- Closes one end of a sloped operator's console that hangs on the side rail of a table.
- Datum: the rail's top outer corner, as (outward, up) in mm, taken where its two faces would meet. The rail itself is rounded there to an 8 mm radius.
- The console's skin is 1.5 mm sheet. Its middle line runs through (−35, 0.75), (−35, 170), (−10, 170), (155, −60), (155, −115) and (0.75, −115); between its two ends the rail closes the console. The skin's bends have a 2.25 mm radius there.
- The skin ends square, 200 mm to each side of the console's middle.
- Seen and touched by operators: no sharp edges or open gaps. Wiring inside must stay covered.
- Left and right ends are needed, 120 a year together.

The cheek only has to close the end and look clean, so it is a flat blank of the skin's own gauge, 1.5 mm DC01, which welds to it without burning through either sheet. Bent flanges would add seven folds round a profile with an inward corner, for stiffness that a piece 190 × 285 mm does not need.

Its outline follows the middle of the skin, not the outside. Laid on the skin's end, it leaves half the sheet's thickness as a step along the skin. The weld fills that step and is dressed to a rounded edge before powder coating. The outward corners have the skin's 2.25 mm radius, so the step stays even round the bends. Being flat, the same blank closes the other end.

Along the rail the blank stands 0.75 mm off both faces. Its inward corner has a radius of 8.75 mm, concentric with the rail's 8 mm, so the gap stays 0.75 mm round it; the skin's 2.25 mm would leave 3.4 mm there. Only at the two ends of this joint, where the blank's corners are rounded, is the gap a little wider. A bead of sealant closes it from end to end once the console hangs on the rail.

CAD program (CadQuery, mm):

```python
"""Console cheek."""

import cadquery as cq

WORK_Z = 950  # height of the rail's top above the floor
SKIN = 1.5  # thickness of the console's sheet and of the cheek
TABLE_Y = 1200
RAIL_CORNER = 8  # outside radius of the rail's edges
CONSOLE_BACK, CONSOLE_TOP, CONSOLE_CREST, CONSOLE_FRONT, CONSOLE_NOSE, CONSOLE_UNDER = 1165, 1120, 1190, 1355, 890, 835


def console_outline():
    """Middle line of the console's sheet as (outward, up) from the rail's top outer corner."""
    points = [(CONSOLE_BACK, WORK_Z + SKIN / 2), (CONSOLE_BACK, CONSOLE_TOP), (CONSOLE_CREST, CONSOLE_TOP), (CONSOLE_FRONT, CONSOLE_NOSE), (CONSOLE_FRONT, CONSOLE_UNDER), (TABLE_Y + SKIN / 2, CONSOLE_UNDER)]
    return [(y - TABLE_Y, z - WORK_Z) for y, z in points]


# The corner that lies round the rail's edge; a bead of sealant fills the gap of SKIN / 2 along the rail
inward_corner = cq.NearestToPointSelector((SKIN / 2, SKIN / 2, SKIN / 2))

result = (
    cq.Workplane("XY")
    .polyline([*console_outline(), (SKIN / 2, SKIN / 2)])
    .close()
    .extrude(SKIN)
    .edges(cq.StringSyntaxSelector("|Z") - inward_corner)
    .fillet(1.5 * SKIN)
    .edges(inward_corner)
    .fillet(RAIL_CORNER + SKIN / 2)
)
```
